A robot's shoulder is balanced by three nested springs in a swinging housing. A rod pulls a piston forward against them. Datum: the swing axis crossing the rod's axis; z points forward.
- Two needle bearings, bore 50, width 23, stand with their inner faces 216 mm to each side.
- Beside the housing, two horns 364 mm apart reach back to z −60.
- Springs, outside/wire: 316/25, 248/21, 188/17 mm. Their front ends rest at z 324, 332 and 340 and must stay centred.
- The piston, 316 across, moves between z −129 and 103.
- Guide bush: 66 across, 48 long, with a 5 mm flange and four M6 screws on an 86 circle. It is greased from above at z 368. The rod's eye comes back to z 382.
- Rear cover at z −135: 386 across, twelve M10 screws on a 360 circle.
- Spring force up to 27 kN. Dusty hall. 40 a year.

Trunnions, spring seats, bush nose and cover flange all have to line up, so I make them one piece. Ductile iron in a sand mould does that at 40 a year with one pattern; a welded tube would need as much machining and would distort.

The body is 350 mm across, 7 mm clear of each horn, with a 9 mm wall that leaves the outer spring 8 mm all round. The wall is set by casting: 27,000 N over its 9,600 mm² is 3 MPa. Inside, the front wall steps 8 mm farther forward from spring to spring, and each step centres one spring while its floor seats it.

The nose ends at z 375, so the bush's flange stays 2 mm short of the rod's eye. Behind the horns a flange 386 mm across takes the cover's screws.

Each 50 mm trunnion carries 13.5 kN at 11.5 mm from its shoulder: 155 Nm, or 13 MPa. At the wall the lever is 52.5 mm, and the moment 710 Nm. Cones spread this over a foot 86 mm across: 710,000 Nmm over π/4 × 86² is 120 N/mm at its front and rear. That bends the 9 mm wall, of 170 mm radius, with 120 × √(170 × 9) / 5.14 = 910 Nmm per mm, or about 70 MPa; ductile iron yields at some 250 MPa. Both ends, the trunnions and the lifting pad are milled.

The lifting pad on top has an M10 thread through its 13 mm for an eye bolt, since nothing could be hooked to a blank pad. Its face is milled, so that the bolt's collar, 25 mm across, sits flat. The housing weighs 53 kg, and about 140 kg with springs, piston, rod and cover; an M10 eye bolt to DIN 580 carries 230 kg. Its 17 mm thread reaches 4 mm into the housing and stays 4 mm clear of the outer spring. Afterwards an M10 × 12 set screw with threadlocker, driven in flush, shuts the hole against dust.

The part in CadQuery (millimetres):

```python
"""Balancer barrel; z points forward along the rod, and -x up."""

import math
import cadquery as cq

STOCK = 3  # on the machined faces of castings
LEAD = 1  # lead-in of milled seats
PITCH = {6: 1, 10: 1.5}
CORE = {6: 5, 10: 8.5}
BEARING_FIT = 0.02
PIVOT_JOURNAL = 50 + BEARING_FIT  # sealed and greased needle roller bearing NA4910-2RS, 50 x 72 x 23
BARREL_D, BARREL_Z, BARREL_NOSE, BARREL_WALL = 350, (-135, 335), 375, 9
BARREL_PCD = 360
BARREL_SCREWS = 12
TRUNNION = (216, 239)
BUSH_D = 66
BUSH_PCD = 86
NIPPLE_Z = 368
NIPPLE_X = 59
PAD_X, PAD_Z = 179, 70  # the lifting pad's milled face, and its middle
SPRING_SEAT = 324
OUTER_SPRING, MIDDLE_SPRING, INNER_SPRING = (25, 316, 4.75), (21, 248, 5.75), (17, 188, 8)  # wire, outside, active coils
SPRING_STEP, SPRING_PLAY = 8, 2  # at both ends each spring is centred on a step, which is the seat of the next; 9 mm lie between the coils


def turned(profile, radius):
    """Revolves (r, z) points about z; corners off the axis are rounded."""
    section = cq.Sketch().polygon(profile + profile[:1]).vertices("not <X").fillet(radius)
    return cq.Workplane("XZ").placeSketch(section).revolve(360, (0, 0, 0), (0, 1, 0))


def tapped(points, m, depth):
    """Blind threads, with the core hole three pitches deeper."""
    core_depth = depth + math.copysign(3 * PITCH[m], depth)
    threads = points.circle(m / 2).extrude(depth)
    return threads.union(points.circle(CORE[m] / 2).extrude(core_depth))


def spring_steps(z):
    """The (r, z) corners of the steps that centre the three springs by their outsides, from the outer spring in."""
    radii = [outside / 2 + SPRING_PLAY for _, outside, _ in (OUTER_SPRING, MIDDLE_SPRING, INNER_SPRING)]
    return [(r, z + SPRING_STEP * (k + rise)) for k, r in enumerate(radii) for rise in (0, 1)]


def barrel_casting():
    (z0, z1), r = BARREL_Z, BARREL_D / 2
    body = turned(
        [
            (0, z0 - STOCK), (193, z0 - STOCK), (193, z0 + 24), (r, z0 + 30), (r, z1),
            (125, z1 + 8), (118, z1 + 22), (60, z1 + 26),
            (54, BARREL_NOSE + STOCK), (0, BARREL_NOSE + STOCK),
        ],
        5,
    )
    trunnion = (
        cq.Workplane("XY")
        .polyline([
            (0, 150), (48, 150), (36, TRUNNION[0] - 3), (28, TRUNNION[0] - 3),
            (28, TRUNNION[1] + STOCK), (0, TRUNNION[1] + STOCK),
        ])
        .close()
        .revolve(360, (0, 0, 0), (0, 1, 0))
    )
    lifting_pad = (
        cq.Workplane("YZ", origin=(-PAD_X - STOCK, 0, PAD_Z))
        .slot2D(68, 28, 90)
        .extrude(PAD_X + STOCK + 10 - r)
    )
    nipple_boss = cq.Workplane("YZ", origin=(-NIPPLE_X, 0, NIPPLE_Z)).circle(13 / 2).extrude(NIPPLE_X - 45)
    inside = r - BARREL_WALL
    cavity = turned(
        [
            (0, z0 - 20), (inside, z0 - 20), (inside, SPRING_SEAT - 3 * SPRING_STEP),
            *spring_steps(SPRING_SEAT - SPRING_STEP),
            (46, SPRING_SEAT + 2 * SPRING_STEP), (44, 315), (30, 315), (30, 400), (0, 400),
        ],
        2,
    )
    return (
        body.union(trunnion)
        .union(trunnion.mirror("XZ"))
        .union(lifting_pad)
        .union(nipple_boss)
        .cut(cavity)
    )


rear = cq.Workplane("XY", origin=(0, 0, BARREL_Z[0]))
nose = cq.Workplane("XY", origin=(0, 0, BARREL_NOSE))
pad = cq.Workplane("YZ", origin=(-PAD_X, 0, PAD_Z))

# A milled bore with its lead-in
bush_seat = (
    cq.Workplane("XZ")
    .polyline([
        (0, BARREL_NOSE - 50), (BUSH_D / 2, BARREL_NOSE - 50), (BUSH_D / 2, BARREL_NOSE - LEAD),
        (BUSH_D / 2 + LEAD, BARREL_NOSE), (0, BARREL_NOSE),
    ])
    .close()
    .revolve(360, (0, 0, 0), (0, 1, 0))
)

r = PIVOT_JOURNAL / 2
journal = (
    cq.Workplane("XY")
    .polyline([
        (r, TRUNNION[0]), (35, TRUNNION[0]), (35, TRUNNION[1] + 5), (0, TRUNNION[1] + 5),
        (0, TRUNNION[1]), (r - LEAD, TRUNNION[1]), (r, TRUNNION[1] - LEAD),
    ])
    .close()
    .revolve(360, (0, 0, 0), (0, 1, 0))
)

result = (
    barrel_casting()
    .cut(rear.circle(200).extrude(-5))
    .cut(tapped(rear.polarArray(BARREL_PCD / 2, 15, 360, BARREL_SCREWS), 10, 16))
    .cut(nose.circle(65).extrude(5))
    .cut(bush_seat)
    .cut(cq.Workplane("YZ", origin=(-NIPPLE_X, 0, NIPPLE_Z)).circle(3).extrude(NIPPLE_X))
    .cut(pad.circle(40).extrude(-5))  # faces the lifting pad
    .cut(pad.circle(5).extrude(20))  # M10 through the wall, for an eye bolt and then a set screw
    .cut(tapped(nose.polarArray(BUSH_PCD / 2, 45, 360, 4), 6, -13))
    .cut(journal)
    .cut(journal.mirror("XZ"))
)
```
